We need a conductor from the outgoing terminal of a breaker pole to its trip coil: 16 A continuous, 6 kA for a few milliseconds, two million a year.

Datum: X from the pole's middle towards the terminal, Y from the back, Z from the middle plane. At the terminal the case offers a slot 6.2 mm wide and 1.3 mm high, centred on Y 28, from X 25 to 37. A rising clamp with 7.6 mm clear width presses the wire up from below between X 27 and 36. The M5 screw's tip bears down from above at X 31.5, Y 28.6, with 2,000 N.

The coil's end is a 1.8 mm round wire along X, from X 14 to 20 at Z 4.4, with its underside at Y 33.0. It will be welded. Between the two, a wall tops out at Y 31.6 and ends at X 22.4; the terminal's own wall starts at X 25.7.

A flat strip stamped and bent from ETP copper does this in one piece, without a joint between clamp and weld. It is 6 × 1.2 mm to suit the slot. That gives 7.2 mm2, or 2.2 A/mm2 at 16 A, so it runs cool and draws heat out into the wire.

The strip lies flat at Y 28 under the screw. Screw tip and wire press on it from opposite sides in one line, so the 2,000 N squeezes the copper and doesn't bend it. It then turns up at X 23.6, in the gap between the two walls, and back over the lower wall at Y 32.4. Both bends have a 1 mm inside radius, close to the strip's thickness.

The upper face ends at Y 33.0, level with the underside of the coil's wire. That wire lies beyond the strip's 3 mm half width, so an ear reaches out to Z 5.5 between X 16 and 20.5. It gives 4 mm of weld length.

The part in CadQuery (millimetres):

```python
"""Load strap."""

import cadquery as cq

STRAP_T, STRAP_W, STRAP_Y = 1.2, 6, 28
LOAD_STRAP, LOAD_EAR = [(36.9, STRAP_Y), (23.6, STRAP_Y), (23.6, 32.4), (16, 32.4)], (16, 20.5, 5.5)
STRAP_R = 1


def strip(line, t, width, r):
    """A strip bent along a centre line, with inner radius r."""
    (x0, y0), (x1, _), (_, y1), (x2, _) = line
    h = t / 2
    bent = (
        cq.Workplane("XY")
        .polyline([
            (x0, y0 - h), (x1 - h, y0 - h), (x1 - h, y1 - h), (x2, y1 - h),
            (x2, y1 + h), (x1 + h, y1 + h), (x1 + h, y0 + h), (x0, y0 + h),
        ])
        .close()
        .extrude(width / 2, both=True)
    )
    near = cq.selectors.NearestToPointSelector
    inner = near((x1 + h, y0 + h, 0)) + near((x1 - h, y1 - h, 0))
    outer = near((x1 - h, y0 - h, 0)) + near((x1 + h, y1 + h, 0))
    return bent.edges(inner).fillet(r).edges(outer).fillet(r + t)


line = LOAD_STRAP
t = STRAP_T
width = STRAP_W
ear = LOAD_EAR
y = LOAD_STRAP[-1][1]

ear_plate = (
    cq.Workplane("XY")
    .center((ear[0] + ear[1]) / 2, y)
    .rect(ear[1] - ear[0], t)
    .extrude(ear[2])
)

result = strip(line, t, width, STRAP_R).union(ear_plate)
```
